Two hooks on an instrument's lid are caught by one sliding piece under the deck. Datum: mid-width (y, left positive), and the centreline (x, rearward) and floor (z, up) of its guide channel.

- **Channel:** 9.6 mm wide, 2.8 mm high up to the deck. Its front wall spans y ±53.5, its rear wall ±41.
- **Hooks:** 3 mm thick, at x 9.5. Stems end at y -51 and 52; barbs reach 2.5 mm further left, topping out at z -0.2. Together they pull up 75 N while the lid's motor-driven press is down on the plate. With power on, the press can draw back before the release; if power fails, it stays down.
- **Deck openings:** x 5.2 to 13.8, y 46 to 57 either side.
- **Release:** 3 mm to the left, against a spring.
- **Solenoid plunger:** along y at x 0, z -20.2, ending at y -65.5 in a 4 mm shoulder. It pulls 5 N at 4 mm of stroke.
- **Hand release:** a 4 mm round nose, 5 mm thick, at x -8.5, moves from y 60.5 to 63.5. It sits on a lever's 10 mm arm; a key pushes the other arm, 22 mm from the pivot.
- Greased. 1,000 a year.

One piece must catch both hooks, and two different drives must be able to move it. All of this fits in a flat blank with one bend, laser-cut from 2.5 mm stainless 304. Tumbling smooths the edges that slide.

- **Fingers.** Two fingers reach back beside the hooks, 0.3 mm from the stems, so they cover 2.2 mm of each barb. They run on 2 mm past the deck openings. The deck then backs their ends against the hooks' pull.
- **Stops.** At rest, the front lug meets the end of the channel's front wall. After 3 mm, the right finger meets the end of the rear wall.
- **Solenoid.** A tab bent down 27.8 mm reaches the plunger. Its 4.8 mm hole leaves 0.4 mm round the shoulder, so a small misalignment doesn't jam the bar.
- **Hand release.** A 4.5 mm slot in the lug takes the nose.

Under full pull the bar rubs on hooks and deck. With grease (friction 0.2) that is 2 x 75 x 0.2 = 30 N. The solenoid's 5 N can't overcome this, so the press must draw back before the solenoid is switched on. If power fails with the press down, the hand release has to overcome the 30 N. That takes 30 x 10 / 22 = 14 N at the key, and about 1 N more for the spring, which a thumb can give.

CAD program (CadQuery, mm):

```python
"""Latch bar. The brief's datum lies at x -80.5, y 0, z 107.7 here."""

import cadquery as cq

SHEET = 2.5
HOOK_X = -71
HOOK_Y = (-53.5, 49.5)
HOOK_W = 5
BAR_X = (-85, -76)
BAR_Z = 107.8
BAR_TAB_Y = -66
LATCH_TRAVEL = 3
BEAM_FRONT_Y = 53.5
BEAM_LAND_Y = 41
SOLENOID_AT = (-80.5, -54, 87.5)
ROCKER_AT = (-89, 62, 98.5)


def both(half, middle=0):
    return middle - half, middle + half


def slab(x, y, z):
    """A box between limits."""
    return cq.Workplane(origin=(x[0], y[0], z[0])).box(x[1] - x[0], y[1] - y[0], z[1] - z[0], centered=False)


def bent(plane, corner, legs, t, width):
    """Sheet bent once, inside radius t: its section on the plane, from the outer corner to both legs' ends."""
    (u, v), (u_end, v_end) = corner, legs
    return (
        plane.moveTo(u_end, v)
        .lineTo(u + 2 * t, v)
        .tangentArcPoint((u, v - 2 * t), relative=False)
        .lineTo(u, v_end)
        .lineTo(u + t, v_end)
        .lineTo(u + t, v - 2 * t)
        .tangentArcPoint((u + 2 * t, v - t), relative=False)
        .lineTo(u_end, v - t)
        .close()
        .extrude(width / 2, both=True)
    )


z, nose = (BAR_Z, BAR_Z + SHEET), ROCKER_AT[1] - LATCH_TRAVEL / 2
p = bent(
    cq.Workplane("YZ", origin=(SOLENOID_AT[0], 0, 0)),
    (BAR_TAB_Y - SHEET, z[1]),
    (68, SOLENOID_AT[2] - 5),
    SHEET,
    BAR_X[1] - BAR_X[0],
)
for y, end in zip(HOOK_Y, (-BEAM_LAND_Y - LATCH_TRAVEL, 59)):  # fingers over the barbs; the deck backs their ends
    p = p.union(slab((BAR_X[1], HOOK_X + 4), (y + HOOK_W / 2 + 0.3, end), z))
p = p.union(slab((ROCKER_AT[0] - 3, BAR_X[0]), (BEAM_FRONT_Y, 68), z))
p = p.cut(slab((ROCKER_AT[0] - 3, ROCKER_AT[0] + 3), both(2.25, nose), z))
plunger_hole = cq.Workplane("XZ", origin=(SOLENOID_AT[0], BAR_TAB_Y, SOLENOID_AT[2])).circle(4.8 / 2).extrude(SHEET)
p = p.cut(plunger_hole)  # the plunger floats in it

result = p
```
